A drone's spray tank is filled from a can, in the field, through this strainer. It sits loose in the filler neck under a screw cap.
- The neck's mouth is 54 mm across, with a flat rim round it.
- The cap's gasket has a 59 mm bore and is squeezed to 1.7 mm on the rim. The strainer must not hold the cap off it.
- There is 45 mm of free depth below the rim.
- Grit of 2 mm and over must stay out.
- 10 L must pass within two minutes, and the tank's air has to escape meanwhile.
- The opening should be at least 40 mm across.
- It lifts out by hand for rinsing and meets pesticides and fertiliser.
- 2,000 a year.

Air is the hidden need: a basket that filled the mouth would trap it and spit. I make the basket 49 mm across, so a 2.5 mm gap stays open round it, and hang it by six separate lugs. The air leaves between them; if the basket overflows, 2 mm grit can pass there too.

The lugs reach 58 mm across, inside the gasket, and are 1.5 mm thick under its 1.7 mm, so the cap still seals. A small rib under each lug keeps the basket central.

The floor has 32 slots of 7.5 x 1.5 mm, 360 mm2 in all. With the basket full, about 32 mm of head drives the liquid at 0.79 m/s, and 0.6 x 360 x 0.79 gives 0.17 L/s: 10 L in a minute.

Polypropylene stands the chemicals. The basket is 32 mm deep with a 1.4 mm wall, tapers 3 degrees to leave its mould, and opens 46 mm wide at the top.

The part in CadQuery (millimetres):

```python
"""Strainer. Hangs by its lugs in the filler neck; a rib under each keeps it central."""

import math
import cadquery as cq

TANK_WALL = 3
STRAINER_FLANGE, STRAINER_DEPTH = 1.5, 32
tan = lambda degrees: math.tan(math.radians(degrees))


def pin(d, length, at, along, tip):
    """A cone from a point along a direction, from diameter d to diameter tip."""
    return cq.Workplane(obj=cq.Solid.makeCone(d / 2, tip / 2, length, cq.Vector(*at), cq.Vector(*along)))


NECK_MOUTH = 54
STRAINER_GAP, STRAINER_LUGS, STRAINER_LUG = 2.5, 6, 8  # the tank's air leaves round the basket, between its lugs
STRAINER_R, STRAINER_WALL, STRAINER_SLOT = NECK_MOUTH / 2 - STRAINER_GAP, 1.4, 1.5


def strainer_slots():
    slots = cq.Workplane("XY").workplane(offset=-STRAINER_DEPTH)
    for radius, count in ((7.5, 8), (16.5, 24)):
        slots = slots.polarArray(radius, 0, 360, count).rect(7.5, STRAINER_SLOT)
    return slots.extrude(STRAINER_WALL)


def strainer_core():
    d, deep = 2 * (STRAINER_R - STRAINER_WALL), STRAINER_DEPTH + STRAINER_FLANGE - STRAINER_WALL
    return pin(d, deep, (0, 0, STRAINER_FLANGE), (0, 0, -1), d - 2 * deep * tan(3))


r, high = STRAINER_R, STRAINER_DEPTH + STRAINER_FLANGE
lugs = (
    cq.Workplane("XY")
    .polarArray(r + 1, 0, 360, STRAINER_LUGS)
    .placeSketch(cq.Sketch().rect(2 * (STRAINER_GAP + 1), STRAINER_LUG).vertices().fillet(2))
    .extrude(STRAINER_FLANGE)
)
ribs = (
    cq.Workplane("XY")
    .polarArray(r + STRAINER_GAP / 2 - 0.8, 0, 360, STRAINER_LUGS)
    .rect(STRAINER_GAP + 1, STRAINER_WALL)
    .extrude(-TANK_WALL - 1, taper=2)
)
basket = (
    pin(2 * r, high, (0, 0, STRAINER_FLANGE), (0, 0, -1), 2 * (r - high * tan(3)))
    .union(lugs)
    .union(ribs)
    .cut(strainer_core())
    .cut(strainer_slots())
)

result = basket
```
